This part carries the undriven slide of a two-slide gantry stage and bolts to a flat table; 200 are needed a year. Measured from the rails' middle, the slide's centre line and the table, two 15 mm wide, 420 mm long profile rails lie at y ±41.5 with their feet at z 15, held by M4 screws every 60 mm from x -180 to 180, and they must be straight and parallel. Between them stand four blocks, 59.8 mm wide, with their feet at z 8 and M5 screws at y ±24.5 and x -256.25, -201.5, 221.5 and 248.25, and end plates touch its ends at x -264 and 256. Buyers use M6 screws, either from above at x ±60 and ±180, y ±21, or from below at x ±70 and ±210, y ±41.5, and shift the part up to 0.5 mm until it is parallel to the other slide. It carries about 150 N in dusty air.

Straight, parallel rails matter more here than strength, since 150 N is little. I mill the base from aluminium plate, 520 × 98 × 17 mm. A 60 mm channel down to an 8 mm floor takes the 59.8 mm blocks with 0.1 mm on each side, so it also lines them up.

Between channel and rail seats two ribs remain, 4 mm wide and 2 mm above the seats. The rails are pushed against their outer faces, which are milled along with the seats. The rail threads are M4, 8 mm deep.

The holes for the table screws from above are 7 mm, which gives an M6 screw the 0.5 mm of shift each way. The threads from below sit under the rail seats, where 15 mm of metal takes 10 mm of M6 thread; the floor would be too thin. The blocks' M5 threads go through the floor.

The model, in build123d:

```python
"""Passive base."""

from typing import NamedTuple
from build123d import *

UP = (0, 0, 1)
DOWN = (0, 0, -1)
PITCH = {3: 0.5, 4: 0.7, 5: 0.8, 6: 1, 16: 1.5}  # by thread size; M16 is a fine thread
CLEARANCE = {3: 3.4, 4: 4.5, 5: 5.5, 6: 6.6}
COUNTERBORE = {4: 7.5, 5: 9, 6: 11}
SUNK_HEAD = {3: (6.72, 2), 5: (11.2, 3), 6: (13.44, 4)}  # ISO 10642: diameter, key
TAP_RUN_OUT = 2  # pitches of drilled hole under a blind thread
REAM_STOCK, REAM_RUN_OUT = 0.2, 1  # a dowel hole is drilled so much smaller, and deeper
DRILL_POINT = 0.3  # its height, in diameters


class Holes(NamedTuple):
    """Like holes in one face. The size is the screw's, or the diameter of a drilled or reamed hole."""
    kind: str  # tapped, clear, counterbored, countersunk, drilled, flat-bottomed or reamed
    size: float
    out: tuple
    mouths: list
    depth: float
    blind: bool = False
    sink: float = 0  # depth of a counterbore


def both(v):
    return (-v, v)


def rectangle(x0, x1, y0, y1, r=0):
    return [(x0, y0, r), (x1, y0, r), (x1, y1, r), (x0, y1, r)]


STROKE, MID_STROKE = 250, 10  # the carriage's stroke, and where its middle lies from the rails' middle
LIMIT_MARGIN = 2  # from each end of the stroke to its limit
OVERRUN = 8  # from a limit to its bumper: at 100 mm/s, 10 ms of delay take 1 and the ramp of 1 m/s2 takes 5
STROKE_ENDS, LIMITS, TRAVEL = [[MID_STROKE + x for x in both(STROKE // 2 + beyond)] for beyond in (0, LIMIT_MARGIN, LIMIT_MARGIN + OVERRUN)]
BASE_L, BASE_W = 520, 98  # width
FLOOR_Z, SEAT_Z, RIB_Z, CHANNEL_W = 8, 15, 17, 60  # section
DRIVEN_X0, PASSIVE_X0 = -236, -264
PASSIVE_X1 = PASSIVE_X0 + BASE_L
TABLE_BOLTS = [(x, y) for x in (*both(180), *both(60)) for y in both(21)]  # M6
TABLE_THREAD_X = (*both(210), *both(70))  # M6 from below, so that the stage is bolted down with its covers shut
SETTING_HOLE = 7  # the passive base shifts under its bolts until it is parallel
RAIL_L = 420
RAIL_W = 15
RAIL_Y = 41.5
RAIL_PITCH = 60
RAIL_SCREW_X = [RAIL_PITCH * (k + 0.5) - RAIL_L / 2 for k in range(RAIL_L // RAIL_PITCH)]
SHOULDER_Y = RAIL_Y - RAIL_W / 2
CARRIAGE_L = 110
BUMPER_L = 12
FLOATING_X, SUPPORT_X = [at + x for at, x in zip(TRAVEL, both(CARRIAGE_L / 2 + BUMPER_L))]  # their faces toward the carriage
STOP_LAG = 2  # this slide's stops, the inner two of the four blocks, keep the sliding ball blocks on their rails in handling; they lie further out, so that the drive never racks the bridge on them
STOP_X = (FLOATING_X - STOP_LAG, SUPPORT_X + STOP_LAG)
SUPPORT_BOLT_Y = both(24.5)
END_BLOCK_L, STOP_BLOCK_L = 15.5, 15
PASSIVE_BASE, DRIVEN_BASE = [rectangle(x, x + BASE_L, *both(BASE_W / 2)) for x in (PASSIVE_X0, DRIVEN_X0)]
RAIL_TAPS = Holes("tapped", 4, UP, [(x, y, SEAT_Z) for y in both(RAIL_Y) for x in RAIL_SCREW_X], 8, blind=True)
TABLE_HOLES = Holes("countersunk", 6, UP, [(x, y, FLOOR_Z) for x, y in TABLE_BOLTS], FLOOR_Z)
TABLE_TAPS = Holes("tapped", 6, DOWN, [(x, y, 0) for y in both(RAIL_Y) for x in sorted(TABLE_THREAD_X)], 10, blind=True)
PASSIVE_BOLT_X = [PASSIVE_X1 - END_BLOCK_L / 2, STOP_X[1] + STOP_BLOCK_L / 2, STOP_X[0] - STOP_BLOCK_L / 2, PASSIVE_X0 + END_BLOCK_L / 2]
PASSIVE_BASE_HOLES = [
    RAIL_TAPS, TABLE_TAPS, Holes("drilled", SETTING_HOLE, UP, TABLE_HOLES.mouths, FLOOR_Z),
    Holes("tapped", 5, UP, [(x, y, FLOOR_Z) for x in PASSIVE_BOLT_X for y in SUPPORT_BOLT_Y], FLOOR_Z),
]


def outline(corners, plane=Plane.XY):
    """A closed sketch through corners (u, v) or (u, v, radius)."""
    with BuildSketch(plane) as sketch:
        with BuildLine():
            Polyline(*[c[:2] for c in corners], close=True)
        make_face()
        for u, v, r in [c for c in corners if len(c) > 2 and c[2]]:
            fillet(sketch.vertices().sort_by_distance((u, v, 0))[0], r)
    return sketch.sketch


def seats(holes, lift=0):
    """Where the screws of these holes bear, Z pointing out; lift is the thickness that they clamp."""
    return [Location(Plane(Vector(at) + Vector(holes.out) * (lift - holes.sink), z_dir=holes.out)) for at in holes.mouths]


def hole_section(holes):
    """Half of a hole's section, as radius and height from its mouth."""
    size, depth = holes.size, holes.depth
    if holes.kind == "counterbored":
        wall = [(COUNTERBORE[size] / 2, 0), (COUNTERBORE[size] / 2, -holes.sink), (CLEARANCE[size] / 2, -holes.sink), (CLEARANCE[size] / 2, -depth)]
    elif holes.kind == "countersunk":
        wall = [(SUNK_HEAD[size][0] / 2, 0), (CLEARANCE[size] / 2, (CLEARANCE[size] - SUNK_HEAD[size][0]) / 2), (CLEARANCE[size] / 2, -depth)]
    else:
        r = (CLEARANCE[size] if holes.kind == "clear" else size) / 2
        wall = [(r, 0), (r, -depth)]
    if holes.kind == "tapped" and holes.blind:
        core = (size - PITCH[size]) / 2
        wall += [(core, -depth), (core, -depth - TAP_RUN_OUT * PITCH[size])]
    if holes.kind == "reamed" and holes.blind:
        wall += [((size - REAM_STOCK) / 2, z) for z in (-depth, -depth - REAM_RUN_OUT)]
    point = DRILL_POINT * size if holes.kind == "drilled" and holes.blind else 0
    return [(0, 0), *wall, (0, wall[-1][1] - point)]


def drill(*patterns):
    """Cuts hole patterns into the part that is being built."""
    for holes in patterns:
        hole = revolve(outline(hole_section(holes), Plane.XZ), Axis.Z, mode=Mode.PRIVATE)
        with Locations(*seats(holes, holes.sink)):
            add(hole, mode=Mode.SUBTRACT)


corners = PASSIVE_BASE
holes = PASSIVE_BASE_HOLES

with BuildPart() as part:
    extrude(outline(corners), RIB_Z, dir=UP)
    channel = rectangle(*both(CHANNEL_W / 2), FLOOR_Z, RIB_Z)
    rail_seats = [rectangle(y0, y1, SEAT_Z, RIB_Z) for y0, y1 in ((-BASE_W / 2, -SHOULDER_Y), (SHOULDER_Y, BASE_W / 2))]
    for section in (channel, *rail_seats):
        extrude(outline(section, Plane.YZ), BASE_L, both=True, mode=Mode.SUBTRACT)
    drill(*holes)

result = part.part
```
